At the foot of the wide upper bore in a pipette's nozzle, about 24 mm below the nozzle's top end, a soft PTFE seal grips a thin moving piston. A small part between that seal and the return spring is needed, to hold the seal down and guide what comes from above. Heights are from the seal's upper face.
- The seal's face is Ø5.9 mm, with a Ø1.9 mm mouth in the middle.
- The nozzle's bore is Ø6.1 mm here and widens upward.
- The spring is Ø5.4 mm outside and Ø4.4 mm inside. It stands at 1.2 mm and presses with 4 to 7 N.
- The piston, Ø1.32 mm with an end tapered to Ø1.02 mm, slides through without being touched. At each cleaning the user feeds the nozzle up over it, unsighted.
- The piston's holder comes down to 7.7 mm.
- It meets water, ethanol and grease, and lifts out for washing.
- Quantity: 10,000 a year.

A bare spring end would dig into the PTFE and press it unevenly. A flat flange, Ø5.9 × 1.2 mm, spreads the load over the seal's face and has 0.1 mm of clearance all round in the nozzle.

Above it a spigot, tapering from Ø4.2 to Ø4 mm, centres the spring's Ø4.4 mm inside. It ends at 3 mm, which leaves 4.7 mm below the holder.

The hole is also a funnel. It narrows from Ø2.2 mm to Ø1.6 mm, so the piston's Ø1.02 mm end is caught when it is up to 0.59 mm off centre. It then leaves well inside the seal's Ø1.9 mm mouth. In use the piston has 0.14 mm of air on each side, so only the seal rubs on it.

The part is moulded in acetal, which stands water, ethanol and grease. The gate sits on a flat cut 0.5 mm into the flange, where its scar can't catch on the nozzle's bore.

The model, in FreeCAD:

```python
"""Seal retainer."""

import FreeCAD as App
import Part
from FreeCAD import Vector

STEM_D = 4
GATE_FLAT = 0.5
RETAINER_T = 1.2
SEAL_FLANGE = 5.9
RETAINER_H = 3
BORE_R = 0.8

# Holds the seal down, centres the return spring and leads the piston in
flange = Part.makeCylinder(SEAL_FLANGE / 2, RETAINER_T)
spigot = Part.makeCone(STEM_D / 2 + 0.1, STEM_D / 2, RETAINER_H - RETAINER_T, Vector(0, 0, RETAINER_T))
bore = Part.makeCylinder(BORE_R, RETAINER_T)
lead_in = Part.makeCone(BORE_R, 1.1, RETAINER_H - RETAINER_T, Vector(0, 0, RETAINER_T))
retainer = flange.fuse(spigot).cut(bore).cut(lead_in)

# Flat on the +x side of the flange
flat = Part.makeBox(
    SEAL_FLANGE, 2 * SEAL_FLANGE, RETAINER_H + 2,
    Vector(SEAL_FLANGE / 2 - GATE_FLAT, -SEAL_FLANGE, -1),
)
retainer = retainer.cut(flat).removeSplitter()

result = retainer
Part.show(result)
```
